The shaft of a single-bearing alternator turns at 1500 rpm and passes up to 6160 N m from a coupling hub to the rotor core; 150 are made a year. With x from the engine's flange face, the hub has a bore of 130 with a 32 mm keyway and ends at x = 200, the core has a bore of 160 with a 40 mm keyway and lies from 410 to 970 behind an end plate 20 thick with a bore of 185, a rectifier disc of 120 bore starts at 1100, an exciter core of 110 bore at 1190, and a 6318 bearing, 90 × 190 × 43, at 1312. The engine's crankshaft carries the front end, the air gap round the core is only 3 mm, and all these parts except the end plate are pressed or shrunk on.

Five parts have to run true on one axis, so the shaft is turned from C45 between centres and all its seats are ground in one holding. It is 1357 mm long.

Behind the core the diameters fall from 160 over 140, 120 and 110 to 90. Each part slides freely over the seats behind its own, and stops at a shoulder. The core stops at a 176 collar, which fits inside the end plate's 185 bore. The hub goes on from the other end.

The seats are 0.08 over the bores for a shrink fit, the bearing's only 0.02. Keys back up the fits of hub and core.

The torque stresses the shaft most at the hub. Counting only the 119 mm left beside the keyway, it gives 16 × 6,160,000 / (π × 119³) = 19 MPa.

Shoulders that nothing rests on have a 6 mm fillet against fatigue. The others have a shallow relief groove, so that the parts seat squarely.

The model, in CadQuery:

```python
"""Rotor shaft."""

import math
import cadquery as cq

HUB_END = 200
CORE_X = (410, 970)
HUB_SEAT, CORE_SEAT, RECTIFIER_SEAT, EXCITER_SEAT, SHRINK = 130, 160, 120, 110, 0.08
HUB_KEY, CORE_KEY = (32, 18, 160), (40, 22, 400)  # DIN 6885
RECTIFIER_X = 1100
EXCITER_X = (1190, 1260)
BEARING_X, BEARING = 1312, (90, 190, 43)  # 6318: bore, outside diameter, width


def outline(points):
    """A closed outline. A point's third number rounds that corner."""
    corners = [point[:2] for point in points]
    sketch = cq.Sketch().polygon(corners + corners[:1])
    for u, v, corner in (point for point in points if len(point) == 3):
        sketch = sketch.vertices(cq.selectors.NearestToPointSelector((u, v, 0))).fillet(corner).reset()
    return sketch


def key_seat(seat, key):
    """Height of a key's underside above the axis."""
    return seat / 2 - 0.6 * key[1]


SHAFT_L = BEARING_X + BEARING[2] + 2
SHAFT_STEPS = [(0, HUB_SEAT + SHRINK), (HUB_END, 150), (CORE_X[0] - 25, CORE_SEAT + 16), (CORE_X[0], CORE_SEAT + SHRINK), (CORE_X[1] + 4, 140),
               (RECTIFIER_X, RECTIFIER_SEAT + SHRINK), (EXCITER_X[0], EXCITER_SEAT + SHRINK), (BEARING_X, BEARING[0] + 0.02)]  # where each diameter begins
SHAFT_KEYS = ((HUB_END / 2, HUB_SEAT, HUB_KEY), (sum(CORE_X) / 2, CORE_SEAT, CORE_KEY))
FREE_SHOULDERS, SHOULDER_R, RELIEF = (SHAFT_STEPS[2][0], SHAFT_STEPS[4][0]), 6, (4, 0.4)


def shaft_profile():
    """Free shoulders are filleted; those that a part seats on have a relief groove. Each step has a lead-in."""
    (length, depth), (_, first), (_, last) = RELIEF, SHAFT_STEPS[0], SHAFT_STEPS[-1]
    points = [(0, 0), (0, first / 2 - 1), (3, first / 2)]
    for (_, before), (x, after) in zip(SHAFT_STEPS, SHAFT_STEPS[1:]):
        way, low, high = math.copysign(1, before - after), min(before, after) / 2, max(before, after) / 2
        root = [(x, low, SHOULDER_R)] if x in FREE_SHOULDERS else [(x + way * length, low), (x + way * (length - 1.5), low - depth), (x, low - depth, depth)]
        points += [*root, (x, high - 1), (x - way * 3, high)][::-int(way)]
    return points + [(SHAFT_L - 2, last / 2), (SHAFT_L, last / 2 - 1), (SHAFT_L, 0)]


def make_key(key):
    width, height, length = key
    return cq.Workplane("XY").slot2D(length, width).extrude(height)


shaft = cq.Workplane("XY").placeSketch(outline(shaft_profile())).revolve(360, (0, 0, 0), (1, 0, 0))
for x, seat, key in SHAFT_KEYS:
    shaft = shaft.cut(make_key(key).translate((x, 0, key_seat(seat, key))))

result = shaft
```
